Cover for the end bearing of a lead screw. It keeps the bearing in its plate and fingers off the turning end.

Measured from the plate's rear face, which the cover lies on:
- The bearing's flange is 25 mm across and stands 1.5 mm proud. It does not turn.
- The inner ring, 15 mm across, stands equally proud and turns.
- The screw's 10 mm end stands 2.2 mm proud and turns.
- Three M3 threads lie on a 48 mm circle round the axis, one straight up, in a plate 6.35 mm thick.
- A block stands on this face at each side, 21.6 mm from the axis, from 3 mm above the axis upwards. A deck lies over both, 28.4 mm above the axis. Blocks and deck reach back more than 15 mm.

The screw's thrust goes elsewhere; the cover only stops the ring from creeping out. Nothing limits the space behind it. Indoor use at room temperature. The quantity is two a year.

With no thrust to carry and two pieces a year, a PETG print is enough and costs little machine time. It prints on its closed flat face, so the pockets open upwards and need no support.

The first pocket is 25.4 mm across and 1.6 mm deep. It takes the flange with 0.1 mm to spare, so the cap seats on the plate and the ring can creep no further. Inside it a 17 mm pocket goes 5 mm deep. That clears the 15 mm inner ring all round and leaves 2.8 mm behind the screw's end. The ledge between the pockets, about 4 mm wide, faces only the part that stands still.

At 7 mm thick, 2 mm of wall remains over the deep pocket. The body is a 42 mm disc merged with three rounded lugs for the 3.4 mm screw holes. The disc passes the blocks with 0.8 mm to spare, and the top lug ends 0.4 mm under the deck, so neither can grow.

CAD program (CadQuery, mm):

```python
"""Screw cap."""

from math import cos, radians, sin
import cadquery as cq


def polar(radius, angle, centre=(0, 0)):
    return (centre[0] + radius * cos(radians(angle)), centre[1] + radius * sin(radians(angle)))


CLEAR = {3: 3.4, 4: 4.5, 5: 5.5, 6: 6.6, 8: 9.0}
F6900 = (10, 15, 22, 4.5, 25, 1.5)
CAP_D = 42
CAP_T = 7
CAP_CIRCLE = 48


def circle_of(diameter, count, start=0, centre=(0, 0)):
    return [polar(diameter / 2, start + 360 * k / count, centre) for k in range(count)]


spots = circle_of(CAP_CIRCLE, 3, 90)

cap = (
    cq.Workplane("XY")
    .polyline(spots)
    .close()
    .offset2D(4, "arc")
    .extrude(CAP_T)
    .union(cq.Workplane("XY").circle(CAP_D / 2).extrude(CAP_T))
)
cap = (
    cap.faces("<Z")
    .workplane(origin=(0, 0, 0))
    .cboreHole(F6900[1] + 2, F6900[4] + 0.4, F6900[5] + 0.1, depth=5)
)
cap = cap.faces(">Z").workplane(origin=(0, 0, 0)).pushPoints(spots).hole(CLEAR[3])

result = cap
```
